When the optician tightens the rim screw of these glasses, this half of the lock is pulled up some 0.4 mm until it meets the tapped half, and closes the rim on the lens. Before that, the rim is sprung 3.5 mm open at the split to let the lens in. With the wire's outer face at the split as datum, the wire is 1 mm wide, 2.2 mm deep from front to back, and ends 0.2 mm below the split.

The M1.4 screw runs 1.2 mm outside the datum. Its 2 mm head bears from below, and its 4 mm length must still reach 2.6 mm into the other half. The pull is an estimated 90 N. A fixed strip passes 0.5 mm in front of the wire; this part must move freely behind it, even after that strip is brazed in place. Yearly need: 100,000.

The part has to move, so nothing may tie it to the strip in front. It therefore has no front cheek: its front face is flush with the wire, 0.5 mm clear of the strip, where brazing filler can't bridge across.

It is cut from nickel silver bar and rebated for the wire's outer side and back. The rebate is 0.9 mm deep and stops short of the lens. With 1.2 mm of wire inside, the joint has about 3.7 mm², so 90 N gives some 24 MPa.

The height is 1.4 mm, which leaves exactly 2.6 mm of the 4 mm screw for the other half. The hole is drilled 1.5 mm, so the screw passes freely and all its pull goes into closing the faces. The body reaches 2.4 mm outward and fully supports the screw's head.

The part in CadQuery (millimetres):

```python
"""Lower lock. Rebated to the side and the back of the wire. The screw draws it up against the upper half.

The origin lies on the wire's outer face, midway through the wire's depth and 0.7 mm below the split.
X runs outward, Y forward and Z up.
"""

import cadquery as cq

RIM_DEPTH = 2.2
LOCK_W = 2.4
LOCK_LIP = 0.9
LOCK_R = 0.45
LOWER_LOCK_H = 1.4
LOCK_CHEEK = 0.5  # behind the wire; this half has none in front, so no filler reaches it from the strip there
M14_CLEAR = 1.5

rebate = (
    cq.Workplane("XY")
    .box(LOCK_LIP, RIM_DEPTH, LOWER_LOCK_H)
    .translate((-LOCK_LIP / 2, 0, 0))
)

lock = (
    cq.Workplane("XY")
    .box(LOCK_W + LOCK_LIP, RIM_DEPTH + LOCK_CHEEK, LOWER_LOCK_H)
    .edges("|Z")
    .fillet(LOCK_R)
    .translate(((LOCK_W - LOCK_LIP) / 2, -LOCK_CHEEK / 2, 0))
    .cut(rebate)
    .faces(">Z")
    .workplane(origin=(LOCK_W / 2, 0, 0))
    .hole(M14_CLEAR)
)

result = lock
```
